Two of these, one on each side, link a robot arm's shoulder servo to the unit that rolls its forearm. Origin: the shoulder hinge; x runs along the arm, y upward.

- Servo horn and its idler: 21 mm discs with a 5.98 mm pilot, four M2.5 threads on a 14 mm circle (on the axes) and a sliding hole for a 3 mm dowel on that circle at 45°.
- Roll unit: flat cheeks from x = 99 to 110, y = −13 to 35. At x = 103.5 it has 3 mm dowels at y = −8 and 30, and M2.5 threads at y = 3 and 19. Hole distances may differ by 0.1 mm between pieces.
- The bent forearm sweeps past at x = 112.
- Peak loads on each plate: 3.5 N m about the hinge; 87 N on the roll unit's dowels.
- Two a year, indoors. Low weight matters.

Weight here loads the shoulder, so I use 2 mm 6061-T6 sheet and get stiffness from depth: the plate is up to 53 mm deep. It is laser cut, with two windows, and ends at x = 111 to clear the forearm by 1 mm.

The weakest place is beside the larger window, where the lower rim is about 6 mm wide. Near the hinge the rims are only 32 mm apart. The 87 N come from the roll drive, and push one plate up and the other down. Both ends of a plate are held square, so half the 103.5 mm between hinge and dowels counts as lever: 4.5 N m more at the hinge, 8 N m in all. That is 250 N on 12 mm², or 21 MPa. The 87 N also bend the rims: half on each, over 36 mm of window, is 43.5 N × 18 mm on 12 mm³, or 65 MPa. Together that is 86 MPa, under a third of the sheet's yield strength of about 275 MPa.

At the hinge, pilot hole and dowel hole are reamed in one set-up, as they lie only 7 mm apart. The dowel is a press fit. Even alone it could take the torque: 8 N m / 7 mm = 1140 N on 3 × 2 mm, 190 MPa.

The roll unit's dowels are 38 mm apart, and two round holes would bind. The lower one is round and locates. The upper is a milled slot, 4 × 3.05 mm along the line between them, and only keeps the unit square.

CAD program (CadQuery, mm):

```python
"""Upper arm plate. It ends at the roll servo's horn, so that the forearm's plates pass it with the elbow bent down."""

import math
import cadquery as cq

CLEAR = {2.5: 2.9, 3: 3.4, 4: 4.5, 5: 5.5, 10: 11}  # ISO 273, medium
DOWEL_TIGHT = 2.98
DOWEL_SLIDE = 3.02
DOWEL_SLOT_L, DOWEL_SLOT_W = 4, 3.05  # for the second dowel of a roll plate, along the line between the two


def polar(r, angle, about=(0, 0)):
    return about[0] + r * math.cos(math.radians(angle)), about[1] + r * math.sin(math.radians(angle))


def ring(d, count, start=0):
    return [polar(d / 2, start + k * 360 / count) for k in range(count)]


SERVO_TAIL = 39
HORN_Z = 21
HORN_BORE = 6
HORN_PCD = 14
HORN_HOLES, HORN_DOWEL = ring(HORN_PCD, 4), polar(HORN_PCD / 2, 45)
SHEET = 2
SADDLE_FLOOR = 3.5
SADDLE_BOSS = 2.5
UPPER_ARM = 162
ROLL_W = 5
ROLL_FLANGE = 1
ROLL_HUB_L = ROLL_FLANGE + ROLL_W
ROLL_HOLES_X, ROLL_DOWELS, ROLL_SCREWS = -7.5, (-8, 30), (3, 19)  # in the fork plates, from the roll servo's horn
UPPER_HORN = UPPER_ARM - SERVO_TAIL - SADDLE_FLOOR - SADDLE_BOSS - ROLL_HUB_L
FORK_LOW = -13
FORK_HIGH = 40
FORK_HUB_R = 15


def shape(points, r):
    """A polygon with round corners, as thick as the sheet."""
    return cq.Workplane("XY").polyline(points).close().extrude(SHEET / 2, both=True).edges("|Z").fillet(r)


def panel(x0, x1, y0, y1, r):
    return shape([(x0, y0), (x1, y0), (x1, y1), (x0, y1)], r)


def roll_plate_holes(horn, offset, places):
    return [(horn + ROLL_HOLES_X, offset + y) for y in places]


def fork_plate(edge, windows, horn, offset):
    """One side of a link: a hub for the horn, and the roll plate's screws and dowels; a hole places the roll plate, and a slot squares it."""
    hole, slot = roll_plate_holes(horn, offset, ROLL_DOWELS)
    hub = cq.Workplane("XY").circle(FORK_HUB_R).extrude(SHEET / 2, both=True)
    plate = (
        shape(edge, 4)
        .union(hub)
        .edges("|Z")
        .filter(lambda e: abs(math.hypot(e.Center().x, e.Center().y) - FORK_HUB_R) < 0.01 and abs(e.Center().y) > 0.01)
        .fillet(8)
    )
    for window in windows:
        plate = plate.cut(window)
    return (
        plate.faces(">Z").workplane(origin=(0, 0, 0))
        .pushPoints([(0, 0)]).hole(HORN_BORE)
        .pushPoints([HORN_DOWEL]).hole(DOWEL_TIGHT)
        .pushPoints(HORN_HOLES).hole(CLEAR[2.5])
        .pushPoints([hole]).hole(DOWEL_SLIDE)
        .pushPoints([slot]).slot2D(DOWEL_SLOT_L, DOWEL_SLOT_W, 90).cutThruAll()
        .pushPoints(roll_plate_holes(horn, offset, ROLL_SCREWS)).hole(CLEAR[2.5])
    )


end, middle = UPPER_HORN, UPPER_HORN - HORN_Z
edge = [(0, -9), (40, FORK_LOW), (end, FORK_LOW), (end, 27), (middle + 14, FORK_HIGH), (48, FORK_HIGH), (24, 22), (0, 11)]
drop = shape([(19, 5), (30, -6), (66, -7), (70, 33), (50, 33)], 7)

result = fork_plate(edge, [drop, panel(middle - 7, middle + 7, -4, 34, 5)], UPPER_HORN, 0)
```
